- The base of an upright lamp column on a mobile robot.
- Datum: the column's axis; angles run anticlockwise from the front, seen from above.
- Column: stainless tube, 120 mm outside, 2 mm wall, joined permanently on top.
- Below: an aluminium deck with six M6 threads on a 160 mm circle, the first at 30°. Cap screws have 10 mm heads.
- A cable coupler with a 20 mm head stands on the deck at the axis. Its cable goes up the column.
- Two cable grommets with 28 mm lips sit in the deck at 90° and 270°, 104.5 mm from the axis.
- An earth lug, 9 mm across, is screwed on from above with an M4 × 6 at 240°, outside the column.
- Load: a push of 150 N, 936 mm above the deck.
- Sheltered by a collar from light and wiping, but not from damp.
- 200 a year.

The push makes 150 × 0.936 = 140 N m at the deck. Six screws on a 160 mm circle share it, and the worst pulls 2 × 140/(6 × 0.08) = 585 N, 20 mm outside the tube. Over the 63 mm of tube wall that belongs to one screw, a 6 mm plate sees 31 MPa.

The plate is a flat disc, laser-cut from 304 so that it welds to the stainless tube and needs no paint against damp. At 180 mm across, it leaves 6.7 mm outside the 6.6 mm screw holes, and stops 0.5 mm short of the grommets' lips, so it can't grow. Between screw heads and tube there are 15 mm for the weld and the key.

A 40 mm hole in the middle clears the coupler's head. The earth screw has its own M4 thread at a radius of 72 mm, midway between two mounting screws, where the lug clears both the tube and their heads.

CAD program (OpenSCAD, mm):

```openscad
// Column foot.

$fn = 180;

CLEAR_6 = 6.6;  // ISO 273, medium
FLANGE_T = 6;
FOOT_D = 180;
FOOT_CIRCLE = 160;
COLUMN_WAY_D = 40;
EARTH_D = 4;
EARTH_R = 72;

// Places round a circle, the first toward -y.
module ring(radius, count, start = 0) {
    for (k = [0 : count - 1])
        rotate(start + 360 * k / count)
            translate([0, -radius])
                children();
}

linear_extrude(FLANGE_T)
    difference() {
        circle(d = FOOT_D);
        circle(d = COLUMN_WAY_D);

        // Column foot screws
        ring(FOOT_CIRCLE / 2, 6, start = 30)
            circle(d = CLEAR_6);

        // Earth screw, tapped; this foot is bare, on painted pieces the paint is masked under the lugs
        ring(EARTH_R, 1, start = -120)
            circle(d = EARTH_D);
    }
```
